One hand lifts a pool cleaner, full of water, by a bar across a recess in its nose, and that bar must stand 200 N. Its ends rest on two flat shelves and are held down by a 4.2 mm screw at each end, 103 mm either side of the middle; the seats are 15.6 mm wide and end 109.8 mm out, and the recess between them is 168 mm wide. The sloping hood leaves about 9.5 mm of height above the shelves at the bar's front and 26 mm at its back, some 6 mm less at the ends, and two 12 mm wide clips of the top panel, 73 mm either side, hook forward under the bar's rear side at 4 mm above the shelves, from 10 mm behind the screws' line. Wet hands, sun and chlorine; 60,000 a year.

If the ends turn freely, 200 N in the middle of a 206 mm span gives 200 × 206/4 = 10,300 N mm. A solid bar would sink and cool slowly in the mould, so this is a channel, open upward under the panel, 15 mm wide with a 3 mm floor and walls.

Its top follows the hood, so the back wall is about 25 mm high and does most of the work. The bending stress comes to roughly 30 MPa, which is why I choose PP-GF30; a pull test must confirm it. It must be a UV-stabilised grade, for the sun makes plain PP brittle. Cross ribs tie the walls together.

Only the part over the recess is rounded for the fingers. The ends stay flat on their shelves, with a 4.5 mm floor under the screw heads, each of which carries 100 N.

Two ledges on the back, 14 mm wide, give the panel's clips their hold. The pockets all open upward, so a plain two-part mould makes the bar.

CAD program (CadQuery, mm):

```python
"""Handle. X points forward, Y to the left and Z up; the shelves lie at z = 192, the screws' line at x = 8.5 and the bar's middle at y = 0."""

import math
import cadquery as cq

RIGHT, LEFT = -1, 1
SIDES = (RIGHT, LEFT)
FAR = 400  # beyond every face of the cleaner
DRAFT, RIB_DRAFT, SHUT_OFF = 1, 0.6, 3  # SHUT_OFF: the lean of an edge along which one half of the mould slides shut on the other
WALL = 2.5
CORNER_R = 1.5
CLEAR = 4.6
HOOD = [
    (30, 51.5, -320, 154, 5.5, 7),
    (125, 45, -316, 152, 5.5, 7),
    (160, 41, -313, 150, 5.5, 7),
    (182, 32, -308, 148, 5.5, 7),
    (203, 18, -299, 143, 5.5, 7),
    (222, 0, -286, 134, 5.5, 7),
    (238, -25, -275, 123, 5.5, 7),
    (249, -54, -266, 109, 5, 6),
    (256, -92, -254, 88, 4, 5),
    (260, -130, -238, 58, 3, 3),
    (261.5, -162, -215, 26, 2.2, 2.2),
]
LAP = 0.4
SCOOP_HALF = 85
HANDLE_X, HANDLE_W, HANDLE_Z, GRIP_HALF = 8.5, 15, 192, 82  # the bar lies along the top panel's edge, with 30 mm for the fingers under it and behind it
HANDLE_Y = 103
HANDLE_T = 4.5
HANDLE_R = 4
HANDLE_WALL = 3
CLIP_Y = 73
CLIP_W = 12
CLIP_LEDGE = 2.5
CLIP_Z = HANDLE_Z + HANDLE_R


def block(x0, x1, y0, y1, z0, z1, r=0, draft=0):
    """A block with corner radius r that has its sizes at z0 and narrows toward z1."""
    outline = cq.Sketch().rect(abs(x1 - x0), abs(y1 - y0))
    if r:
        outline = outline.vertices().fillet(r).reset()
    plane = cq.Plane(((x0 + x1) / 2, (y0 + y1) / 2, z0), (1, 0, 0), (0, 0, z1 - z0))
    return cq.Workplane(plane).placeSketch(outline).extrude(abs(z1 - z0), taper=draft)


def polar(r, angle):
    return r * math.cos(angle), r * math.sin(angle)


def even(rows, count):
    """Rows at even steps, on curves that pass through the given ones and never overshoot them."""
    steps = [math.hypot(b[0] - a[0], b[1] - a[1], b[3] - a[3]) for a, b in zip(rows, rows[1:])]
    rates = [[(v - u) / h for u, v in zip(a, b)] for a, b, h in zip(rows, rows[1:], steps)]
    slopes = [rates[0], *([2 * p * q / (p + q) if p * q > 0 else 0 for p, q in zip(a, b)] for a, b in zip(rates, rates[1:])), rates[-1]]
    run, out = [0], []
    for step in steps:
        run.append(run[-1] + step)
    for i in range(count):
        s = run[-1] * i / (count - 1)
        k = min(sum(start <= s for start in run), len(steps)) - 1
        t, h = (s - run[k]) / steps[k], steps[k]
        out.append([(1 + 2 * t) * (1 - t) ** 2 * a + t * (1 - t) ** 2 * h * p + t * t * (3 - 2 * t) * b + t * t * (t - 1) * h * q
                    for a, b, p, q in zip(rows[k], rows[k + 1], slopes[k], slopes[k + 1])])
    return out


def hood_plan(z, front, rear, half, full_front, full_rear, count=32):
    points = []
    for k in range(count):
        c, s = polar(-1, math.tau * k / count)
        n = full_front if c > 0 else full_rear
        r = (abs(c) ** n + abs(s) ** n) ** (-1 / n)
        points.append(cq.Vector((front + rear) / 2 + (front - rear) / 2 * r * c, half * r * s, z))
    return cq.Wire.assembleEdges([cq.Edge.makeSpline(points, periodic=True, parameters=list(range(count + 1)))])


def hood(inset):
    """The one skin that nose, panel, lid and skirt are cut from, less that thickness."""
    rows, plans = even(HOOD, 20), []
    for k, (z, front, rear, half, *full) in enumerate(rows):
        low, high = rows[max(k - 1, 0)], rows[min(k + 1, len(rows) - 1)]
        steep = [math.atan2(high[0] - low[0], abs(high[i] - low[i])) for i in (1, 2, 3)]
        drop = inset * math.cos(steep[2])
        a, b, c = ((inset - drop * math.cos(s)) / math.sin(s) for s in steep)
        plans.append(hood_plan(z - drop, front - a, rear + b, half - c, *full))
    return cq.Workplane(obj=cq.Solid.makeLoft(plans))


def handle_pockets():
    """They are open toward the top panel; the last on each side takes a screw's head."""
    half, ribs = HANDLE_W / 2 - HANDLE_WALL, [-SCOOP_HALF, -51, -17, 17, 51, SCOOP_HALF]
    pockets = [
        block(HANDLE_X - half, HANDLE_X + half, a + 1.2, b - 1.2, HANDLE_Z + HANDLE_WALL, 230, 2, -DRAFT)
        .faces("<Z").edges().fillet(CORNER_R)
        for a, b in zip(ribs, ribs[1:])
    ]
    ends = [
        block(HANDLE_X - half, HANDLE_X + half, s * (SCOOP_HALF + 1.2), s * FAR, HANDLE_Z + HANDLE_T, 230, 2, -DRAFT)
        .faces("<Z").edges().fillet(0.5)  # no more, beside the screw's head
        for s in SIDES
    ]
    return pockets + ends


half, waist = HANDLE_W / 2, HANDLE_Z + HANDLE_R
back, front, end = HANDLE_X - half, HANDLE_X + half, HANDLE_Y + half - 1
grip = block(back, front, -FAR, FAR, waist, HANDLE_Z, draft=3).faces("<Z").edges("|Y").fillet(HANDLE_R - 1)
# only the grip is rounded; the ends lie flat on their shelves
rounding = block(-FAR, FAR, -GRIP_HALF, GRIP_HALF, HANDLE_Z, waist, draft=SHUT_OFF).cut(grip)

handle = block(back, front, -end, end, HANDLE_Z, 230, half - 0.5, RIB_DRAFT).cut(rounding)
for side in SIDES:  # ledges for the top panel's clips
    handle = handle.union(
        block(back - CLIP_LEDGE, back + 1, side * CLIP_Y - CLIP_W / 2 - 1, side * CLIP_Y + CLIP_W / 2 + 1, CLIP_Z, CLIP_Z + 3, draft=3)
    )
handle = handle.intersect(hood(WALL + LAP))
for pocket in handle_pockets():
    handle = handle.cut(pocket)
holes = (
    cq.Workplane("XY", origin=(0, 0, HANDLE_Z))
    .pushPoints([(HANDLE_X, s * HANDLE_Y) for s in SIDES])
    .circle(CLEAR / 2)
    .extrude(HANDLE_T)
)
handle = handle.cut(holes)

result = handle
```
